A small motor drives a propeller's gear through this pinion, at up to 36,000 rpm and 1.14 mN m, close to a motor can that may reach 80 °C. It sits on a knurled 1 mm shaft that stands 3.2 mm out of the motor's face, and meshes at 12.7 mm centres with an acetal gear of 73 teeth, module 0.3 and 20° pressure angle, whose 2 mm wide teeth begin 0.3 mm above that face; gear tip radius is 11.25 mm and root radius 10.5 mm. The reduction should lie between 6.5 and 6.8, with about 0.1 mm of backlash so that centres may be 0.1 mm out, inside a housing 5.4 mm wide and 3.5 mm high, for 400,000 pinions a year.

The reduction leaves one choice: 73 / 11 = 6.64, while 10 or 12 teeth fall outside the range. Eleven teeth at 20° would be undercut at the root, and standard teeth would want centres of 12.6 mm. Shifting the profile outward by 0.3 modules, 0.09 mm, thickens the roots and takes up nearly all of the extra 0.1 mm.

I mould it in PA6, which runs well against acetal and is tough enough to be pressed on. The bore is 0.95 mm for the 1 mm knurled shaft, and 0.8 mm of wall remains between shaft and tooth root. Teeth and bore are cut in the same half of the mould, so they run true to each other.

The tooth force is 1.14 / 1.65 = 0.7 N, which is small for a 2 mm face. The pinion is 2.8 mm long and starts 0.2 mm above the motor's face, so it overlaps the gear's teeth at both ends. At 4.1 mm over the tips it turns freely in its housing.

The model, in FreeCAD:

```python
"""Pinion, upright on the motor shaft's axis. The motor's face lies at z = 22.6."""

import math
import FreeCAD as App
import Part
from FreeCAD import Vector

PLAY = 0.1
MODULE = 0.3
PINION_TEETH = 11
PINION_SHIFT = 0.3
THINNING, DEDENDUM = 0.025, 1.45  # 0.1 of backlash, and the mesh runs with its centres 0.1 off either way
GEAR_Z = 22.9
PINION_H, PINION_BORE = 2.8, 0.95  # on the motor's knurled 1 mm shaft


def bore(d, z0, z1, lead=0.3):
    """A hole from its mouth at z0 up to z1, with a lead-in chamfer."""
    mouth = Part.makeCone(d / 2 + lead + PLAY, d / 2, lead + PLAY, Vector(0, 0, z0 - PLAY))
    return mouth.fuse(Part.makeCylinder(d / 2, z1 - z0 - lead, Vector(0, 0, z0 + lead)))


def spur_outline(teeth, thinning, shift=0.0):
    """Involute teeth of 20 degrees; one tooth points along +x."""
    pressure = math.radians(20)
    pitch, involute = MODULE * teeth / 2, lambda a: math.tan(a) - a
    base, tip, root = pitch * math.cos(pressure), pitch + MODULE * (1 + shift), pitch - MODULE * (DEDENDUM - shift)
    at_base = (MODULE * (math.pi / 2 + 2 * shift * math.tan(pressure)) - thinning) / (2 * pitch) + involute(pressure)
    half = lambda r: at_base - involute(math.acos(min(base / r, 1)))
    point = lambda r, a: Vector(r * math.cos(a), r * math.sin(a), 0)
    radii, edges = (root, pitch + MODULE * shift * 0.5, tip), []
    for a, b in ((2 * math.pi * k / teeth, 2 * math.pi * (k + 1) / teeth) for k in range(teeth)):
        rising, falling = [point(r, a - half(r)) for r in radii], [point(r, a + half(r)) for r in reversed(radii)]
        edges += [Part.Arc(*rising).toShape(), Part.makeLine(rising[-1], falling[0]), Part.Arc(*falling).toShape(),
                  Part.makeLine(falling[-1], point(root, b - half(root)))]
    return Part.Face(Part.Wire(edges))


outline = spur_outline(PINION_TEETH, THINNING, PINION_SHIFT)
outline.translate(Vector(0, 0, GEAR_Z - PLAY))
pinion = outline.extrude(Vector(0, 0, PINION_H))
pinion = pinion.cut(bore(PINION_BORE, GEAR_Z - PLAY, GEAR_Z + PINION_H))

result = pinion
Part.show(result)
```
